- The link between a robot's shoulder and elbow joints. Two cables, 5 and 4 mm thick, run inside with 14 x 7.4 mm plugs.
- Datum: centre of the shoulder socket's face, z toward the elbow. Each socket's rim stands 0.5 mm back from the face given here, so that the link seats on the socket's floor.
- Shoulder socket: bore 134 mm, 19 mm deep, with twelve holes for M6 x 12 screws every 30°, 12 mm from the face. The visible joint is 149 mm across.
- Elbow socket, facing it: face at z = 378, centre at y = -42. Bore 104 mm, 19 mm deep, with twelve holes for M5 x 12 screws every 30°, 11 mm from the face. The visible joint is 120 mm across.
- In both sockets the first screw hole lies toward +y. The screws are countersunk, with their heads 0.5 mm deep in the socket's outside, which is 145 mm across at the shoulder and 116 mm at the elbow. A 2 mm band covers them.
- Dowel holes in the socket floors, 15° from the +y direction: 4 mm on a 123 mm circle toward -x at the shoulder, 3 mm on a 94 mm circle toward +x at the elbow.
- Load: 480 N m bending, at worst. IP65; people touch it.
- 200 a year.

Between two parallel sockets 42 mm out of line, the link becomes a tube on a shallow S that tapers from 149 to 120 mm, level with the joint at each end. That shape is hard to bend or weld from tube. It is sand cast in A356, on one core that is held through both open ends, and painted.

The wall is 4.2 mm. At the slim end, the full 480 N m would give 480,000 / 42,700 = 11 MPa, so castability sets the wall and not strength.

Each end is a milled spigot, 0.1 mm smaller than its socket at the shoulder and 0.08 mm at the elbow. The walls thicken there to 14 and 12.5 mm, because the radial threads are blind. About 2 mm stays closed under each drill point, which keeps water out. The bores of 106 and 79 mm pass the cables and plugs easily. A chamfer of 2 mm on each spigot's end makes room for an O-ring.

CAD program (build123d, mm):

```python
"""Upper arm."""

import math
from dataclasses import dataclass
from functools import cache
from build123d import *

SIZES = LARGE, MEDIUM, SMALL = 0, 1, 2
UPPER_ARM = 585  # the shoulder joint's axis to the elbow joint's
PLAY = (0.1, 0.08, 0.06)  # off a spigot's diameter, as H7/f7
PITCH = {2: 0.4, 2.5: 0.45, 3: 0.5, 4: 0.7, 5: 0.8, 6: 1, 8: 1.25, 10: 1.5, 12: 1.75}
DRILL_POINT = 118
OUTER_D = (149, 120, 88)
CENTRE = (90, 65, 58)  # each joint is a tee of barrel and branch: the barrel's front face to the branch's axis
BRANCH = (92, 75, 62)  # the barrel's axis to the branch's band
BAND_W = (20, 20, 15)
BAND_T = 2
SPIGOT_D = (134, 104, 74)
SPIGOT_L = (19, 19, 14.5)
SEAL_CORNER = 2  # the chamfer on a spigot's end, in which an O-ring is squeezed by a fifth
RADIAL_M, RADIAL_L = (6, 5, 4), (12, 12, 10)
RADIAL_N, RADIAL_START = (12, 12, 8), (0, 0, 22.5)
RADIAL_Z = (-12, -11, -8.5)
RADIAL_SINK = 0.5  # the heads lie so far under the band
DOWEL_D, DOWEL_L = (4, 3, 3), 8
DOWEL_PCD, DOWEL_TURN = (123, 94, 65), (15, 15, 0)
ARM_ROWS = ((0, 0, 149), (35, 0, 149), (75, 0.06, 146.5), (130, 0.25, 139), (190, 0.52, 130), (250, 0.79, 123.5), (305, 0.96, 120.5), (340, 1, 120), (378, 1, 120))
ARM_WALL = 4.2
ARM_END_WALL = (14, 12.5, 11)
ARM_RAMP = 24


def each(rule):
    return tuple(rule(s) for s in SIZES)


NECK_D = each(lambda s: OUTER_D[s] - 2 * BAND_T)
MOUTH = each(lambda s: BRANCH[s] + BAND_W[s])  # the barrel's axis to the front face of what plugs in
OFFSET = each(lambda s: MOUTH[s] + CENTRE[s])  # between the barrels' middles of two joints plugged together
ARM_LENGTH = UPPER_ARM - MOUTH[LARGE] - MOUTH[MEDIUM]
ARM_SHIFT = OFFSET[MEDIUM] - OFFSET[LARGE]
X, Y, Z = Vector(1, 0, 0), Vector(0, 1, 0), Vector(0, 0, 1)


def frame(origin, z_dir, x_dir):
    return Location(Plane(origin, x_dir=x_dir, z_dir=z_dir))


def tan(degrees):
    return math.tan(math.radians(degrees))


ARM_FOOT = frame((0, 0, 0), Z, Y)
ARM_HEAD = frame((0, ARM_SHIFT, ARM_LENGTH), -Z, Y)


def section(*corners):
    """Half section of a round piece as (radius, z), from corners (diameter, z) or (diameter, z, chamfer)."""
    points, out = [Vector(c[0] / 2, c[1]) for c in corners], []
    for k, corner in enumerate(corners):
        here, neighbours = points[k], (points[k - 1], points[(k + 1) % len(points)])
        out += [here + (p - here).normalized() * corner[2] for p in neighbours] if len(corner) == 3 else [here]
    return [(round(p.X, 4), round(p.Y, 4)) for p in out]


def profile(points, rounds=()):
    """The sketch of a half section; rounds: (corner, radius)."""
    with BuildSketch(Plane.XZ) as sketch:
        Polygon(*points, align=None)
        for corner, radius in rounds:
            fillet(sketch.vertices().sort_by_distance(Vector(*corner))[0], radius)
    return sketch.sketch


def turned(points):
    with BuildPart() as piece:
        revolve(profile(points), Axis.Z)
    return piece.part


def spaced(count, start=0):
    return [start + k * 360 / count for k in range(count)]


def on_face(pcd, turns, z, looks=1):
    """Places on a bolt circle; their z points out of the face, which looks along +z or -z."""
    return [Rot(0, 0, turn) * frame((pcd / 2, 0, z), Z * looks, X) for turn in turns]


def on_rim(d, turns, z):
    return [Rot(0, 0, turn) * frame((d / 2, 0, z), X, Z) for turn in turns]


@dataclass
class Holes:
    """A pattern of like holes. kind: "drill", "tap" or "ream"; sink: a countersink's diameter; well: a counterbore's diameter and depth."""

    name: str
    places: list
    kind: str
    d: float
    depth: float
    blind: bool = False
    sink: float = 0
    well: tuple = ()
    fine_pitch: float = 0

    @property
    def pitch(self):
        return self.fine_pitch or PITCH[self.d]

    @property
    def drill_d(self):
        return round(self.d - self.pitch, 2) if self.kind == "tap" else round(self.d - 0.2, 1) if self.kind == "ream" else self.d

    @property
    def drill_depth(self):
        return self.depth + (2 * self.pitch if self.kind == "tap" else 1.0 * (self.kind == "ream"))

    def moved(self, place):
        return Holes(**{**vars(self), "places": [place * p for p in self.places]})

    def cutter(self):
        wide = self.well[0] if self.well else self.d
        mouth = [(self.sink + 2, 1), (wide, (wide - self.sink) / 2)] if self.sink else [(wide, 1)]
        if self.well:
            mouth += [(wide, -self.well[1]), (self.d, -self.well[1])]
        end = [(0, -self.depth)]
        if self.blind:
            point = self.drill_depth + self.drill_d / 2 / tan(DRILL_POINT / 2)
            end = [(self.drill_d, -self.depth), (self.drill_d, -self.drill_depth), (0, -point)]
        return turned(section((0, 1), *mouth, (self.d, -self.depth), *end))


def drill(patterns):
    for holes in patterns:
        cutter = holes.cutter()
        with Locations(*holes.places):
            add(cutter, mode=Mode.SUBTRACT)


def even(rows, count):
    """Rows at even steps, on curves that pass through the given ones and never overshoot them."""
    steps = [max(abs(v - u) for u, v in zip(a, b)) for a, b in zip(rows, rows[1:])]
    rates = [[(v - u) / h for u, v in zip(a, b)] for a, b, h in zip(rows, rows[1:], steps)]
    slopes = [rates[0], *([2 * p * q / (p + q) if p * q > 0 else 0 for p, q in zip(a, b)] for a, b in zip(rates, rates[1:])), rates[-1]]
    out = []
    for i in range(count):
        run, k = i * sum(steps) / (count - 1), 0
        while k < len(steps) - 1 and run > steps[k]:
            run, k = run - steps[k], k + 1
        t, h = run / steps[k], steps[k]
        weights = ((1 + 2 * t) * (1 - t) ** 2, t * t * (3 - 2 * t), t * (1 - t) ** 2 * h, t * t * (t - 1) * h)
        out.append([sum(w * v for w, v in zip(weights, four)) for four in zip(rows[k], rows[k + 1], slopes[k], slopes[k + 1])])
    return out


def radial_turns(s):
    return spaced(RADIAL_N[s], RADIAL_START[s])


def spigot_holes(s):
    reach = RADIAL_L[s] + RADIAL_SINK - (NECK_D[s] - SPIGOT_D[s]) / 2 + 1.5 * PITCH[RADIAL_M[s]]
    return [
        Holes("radial screws", on_rim(SPIGOT_D[s], radial_turns(s), RADIAL_Z[s]), "tap", RADIAL_M[s], reach, blind=True),
        Holes("clocking dowel", on_face(DOWEL_PCD[s], [DOWEL_TURN[s]], -SPIGOT_L[s], -1), "ream", DOWEL_D[s], DOWEL_L / 2, blind=True),
    ]


def spigot(s):
    return turned(section((0, 0), (SPIGOT_D[s] - PLAY[s], 0), (SPIGOT_D[s] - PLAY[s], -SPIGOT_L[s], SEAL_CORNER), (0, -SPIGOT_L[s])))


def spigot_bore(s):
    return SPIGOT_D[s] - 2 * ARM_END_WALL[s]


def outline(middle, across, up, square=0, count=24):
    """A link's section by its two half axes: an oval, which square fills out toward its corners."""
    turns = [2 * math.pi * k / count for k in range(count)]
    points = [middle + (across * math.cos(t) + up * math.sin(t)) * (1 + square * math.sin(2 * t) ** 2) for t in turns]
    return Wire([Edge.make_spline(points, periodic=True, parameters=list(range(count + 1)))])


def arm_loft(wall, z0, z1):
    rows = [row for row in even(ARM_ROWS, 22) if z0 + 8 < row[0] < z1 - 8]
    rows = [(z0, 0, ARM_ROWS[0][2]), *rows, (z1, 1, ARM_ROWS[-1][2])]
    return Solid.make_loft([outline(Vector(0, share * ARM_SHIFT, z), Y * (d / 2 - wall), X * (wall - d / 2)) for z, share, d in rows])


def spigot_room(s, wide):
    """The cored way through a spigot, which opens out behind it to the diameter wide."""
    end, bore = -SPIGOT_L[s] - 1.5, spigot_bore(s)
    return turned(section((0, end), (bore, end), (bore, 3), (wide, ARM_RAMP), (0, ARM_RAMP)))


@cache
def upper_arm_skin():
    return arm_loft(0, 0, ARM_LENGTH)


@cache
def upper_arm_room():
    with BuildPart() as room:
        add(arm_loft(ARM_WALL, ARM_RAMP, ARM_LENGTH - ARM_RAMP))
        for s, end in ((LARGE, ARM_FOOT), (MEDIUM, ARM_HEAD)):
            add(end * spigot_room(s, ARM_ROWS[-s][2] - 2 * ARM_WALL - 0.4))
    return room.part


def upper_arm_holes(s):
    return [h.moved((ARM_FOOT, ARM_HEAD)[s]) for h in spigot_holes(s)]


@cache
def make_upper_arm():
    with BuildPart() as arm:
        add(upper_arm_skin())
        add([ARM_FOOT * spigot(LARGE), ARM_HEAD * spigot(MEDIUM)])
        add(upper_arm_room(), mode=Mode.SUBTRACT)
        drill(upper_arm_holes(LARGE) + upper_arm_holes(MEDIUM))
    return arm.part


result = make_upper_arm()
```
